Eight cartridge valves share one oil supply at 207 bar on the deck of an underwater vehicle: one of 32 L/min and seven of 8. Design the block that holds them, 24 a year. Each cartridge screws in from above with an M20 thread and has seals of 17.5, 16 and 14.5 mm, at depths of 40 to 46, 60 to 68 and 82 to 87 mm. From the top down these part tank, B, A and pressure. The coils are up to 38 mm across. Supply hoses use M26 ports and may come from either end; the sixteen work hoses use M12 ports on one long side. An oil-filled cover, 364 by 160 mm, closes over the valves and a 120 by 60 mm circuit board. Six M8 screws hold the cover, in two rows 144 mm apart with 150 mm between screws, and four M3 screws, 110 by 50 mm apart, hold the board. M10 screws 394 mm apart hold the block to the deck.

With 38 mm coils the valves stand at a pitch of 40, in one row. Two straight galleries can then serve them all, pressure at a height of 22 and tank at 91. All valves together pass 88 L/min, which runs at 5.8 m/s in an 18 mm bore. Each gallery is drilled from both ends and tapped M26 there, so hoses can join at either side.

The cavities step down from 18.5 to 14.5. Each seal slides past a port only where the bore is wider than itself, so no port's edge can cut it. The shoulders between the steps could still do so if they were left as drill points, at 59° to the axis, where a seal needs 30° at most. So each is a 30° lead-in, and the edge where it meets the narrower bore is rounded to 0.5 mm. Together they take up to 0.75/tan 30° + 0.5 × tan 15° = 1.4 mm of the 2 mm or more above each seal.

The row is set 36 mm off centre. That shortens the 7 mm ways to the work ports, and leaves room for the board on the other side, over a recess 5 deep.

The block is 420 by 160 by 120, milled from 6061 and hard-anodised. The least metal under the pressure gallery is 9 mm, below its M26 ports. As a thick tube with radii of 13 and 22 mm it carries about 20.7 × (22² + 13²)/(22² − 13²) = 43 N/mm² at the bore, and 6061-T6 yields at 240.

CAD program (CadQuery, mm):

```python
"""Manifold. z runs up from the deck; the brief's depths run down from the top face, at z = 120."""

import math
import cadquery as cq

BOARD_HOLES = [(x, y) for x in (-55, 55) for y in (-25, 25)]
MANIFOLD = (420, 160, 120)
VALVES = [(-140 + 40 * k, 36) for k in range(8)]
VALVE_BOARD = (0, -28)
GALLERY = 18
MAIN_PORT = 26
WORK_WAY = 7
PORT_DEPTH = 20
GALLERIES, WORK_PORTS = (22, 91), (45, 68)  # heights of pressure and tank, and of A and B
CAVITY = ((18.5, 82), (17.5, 63), (16, 40), (14.5, 24))  # diameter and floor of each step: a seal passes a port only in a wider step
LEAD_IN, LEAD_EDGE = 30, 0.5  # angle to the axis of the shoulder under each step, and radius of the edge where it meets the next
COVER_SCREWS, HOSE_PORTS = [(x, y) for x in (-150, 0, 150) for y in (-72, 72)], [(x, z) for x, _ in VALVES for z in WORK_PORTS]
DECK_PLAN = {
    "Valve pack": ([(1270, -680), (1270, 680)], [(-197, 0), (197, 0)]),
}
CLEAR = {10: 11}


def shifted(spots, by):
    return [(x + by[0], y + by[1]) for x, y in spots]


def stepped(steps, top, spots):
    """Blind holes from the face at z = top, in steps (diameter, floor) that narrow by lead-ins for seals and end in the drill's point."""
    angle = math.radians(LEAD_IN)
    trim = LEAD_EDGE * math.tan(angle / 2)
    profile = cq.Workplane("XZ").moveTo(0, 1).lineTo(steps[0][0] / 2, 1)
    for (d, floor), (narrow, _) in zip(steps, steps[1:]):
        foot = floor - top - (d - narrow) / 2 / math.tan(angle)
        profile = (
            profile.lineTo(d / 2, floor - top)
            .lineTo(narrow / 2 + trim * math.sin(angle), foot + trim * math.cos(angle))
            .tangentArcPoint((narrow / 2, foot - trim), relative=False)
        )
    d, floor = steps[-1]
    profile = profile.lineTo(d / 2, floor - top).lineTo(0, floor - top - 0.3 * d).close()
    cavity = profile.revolve(360, (0, 0, 0), (0, 1, 0)).val()
    return cq.Workplane(origin=(0, 0, top)).pushPoints(spots).eachpoint(lambda at: cavity.moved(at), True)


length, width, high = MANIFOLD
block = cq.Workplane().rect(length, width).extrude(high).edges("|Z").fillet(12)

# room under the board
board_room = cq.Workplane(origin=(*VALVE_BOARD, high - 5)).rect(98, 64).extrude(5).edges("|Z").fillet(11)
block = block.cut(board_room).cut(stepped(CAVITY, high, VALVES))
block = block.faces(">Z").workplane(origin=(0, 0, high)).pushPoints(VALVES).hole(20, 16)

for z in GALLERIES:
    gallery_end = cq.Workplane("YZ", origin=(-length / 2, VALVES[0][1], z))
    gallery = gallery_end.circle(GALLERY / 2).extrude(length)
    main_port = gallery_end.circle(MAIN_PORT / 2).extrude(PORT_DEPTH)  # ISO 9974 M26 ports
    block = block.cut(gallery).cut(main_port).cut(main_port.mirror("YZ"))

hose_side = cq.Workplane("XZ", origin=(0, width / 2, 0)).pushPoints(HOSE_PORTS)
work_ways = hose_side.circle(WORK_WAY / 2).extrude(width / 2 - VALVES[0][1])
hose_ports = hose_side.circle(12 / 2).extrude(14)  # ISO 9974 M12 ports
block = block.cut(work_ways).cut(hose_ports)

block = (
    block.faces(">Z")
    .workplane(origin=(0, 0, high))
    .pushPoints(COVER_SCREWS)
    .hole(8, 22)
    .pushPoints(shifted(BOARD_HOLES, VALVE_BOARD))
    .hole(3, 8)
    .pushPoints(DECK_PLAN["Valve pack"][1])
    .hole(CLEAR[10])
)

result = block
```
